We need the upright of a robot's pedestal, 300 a year. It joins two steel plates, each 360 mm square, whose facing sides are 218 mm apart; all three share one centre line. The lower plate is anchored to concrete by M12 studs on a 294 mm square. The upper one carries the robot on four M16 threads on a 230 mm square. These go right through, so keep 15 mm clear round each hole's centre, and leave room for a spanner on the anchor nuts.

In a hard stop the robot puts 2.5 kN m of bending on the upright in any direction, 1.1 kN m of twist and 2 kN of weight. The upright may tilt by no more than 0.2 mrad, because the arm reaches about 1.5 m and multiplies it. It stands in a dusty welding shop.

Tilt governs, not strength. A square S235 tube, 160 mm wide with 8 mm walls, has I = (160⁴ − 144⁴)/12, less its rounded corners, = 18.1 × 10⁶ mm⁴. Under 2.5 kN m over 218 mm it tilts 2.5×10⁶ × 218 / (210 000 × 18.1×10⁶) = 0.14 mrad. A 100 x 5 tube would tilt 0.9 mrad.

Bending stress is only about 11 MPa across the flats, so plain mild steel is enough, and it welds easily. The closed section also takes the twist, at about 3 MPa.

Its faces lie 80 mm from the centre. That leaves 35 mm to the centres of the M16 holes and 67 mm to the anchors, enough for the weld and a spanner.

The tube is sawn square to 218 mm and needs no other machining. The flat sides give four straight weld runs on each plate.

The part in CadQuery (millimetres):

```python
"""Column."""

import cadquery as cq

PEDESTAL_H = 250
PLATE_T = 16
COLUMN_W, COLUMN_WALL, COLUMN_R, COLUMN_H = 160, 8, 12, PEDESTAL_H - 2 * PLATE_T

bore = (
    cq.Workplane("XY")
    .rect(COLUMN_W - 2 * COLUMN_WALL, COLUMN_W - 2 * COLUMN_WALL)
    .extrude(COLUMN_H)
    .edges("|Z")
    .fillet(COLUMN_R - COLUMN_WALL)
)

column = (
    cq.Workplane("XY")
    .rect(COLUMN_W, COLUMN_W)
    .extrude(COLUMN_H)
    .edges("|Z")
    .fillet(COLUMN_R)
    .cut(bore)
)

result = column
```
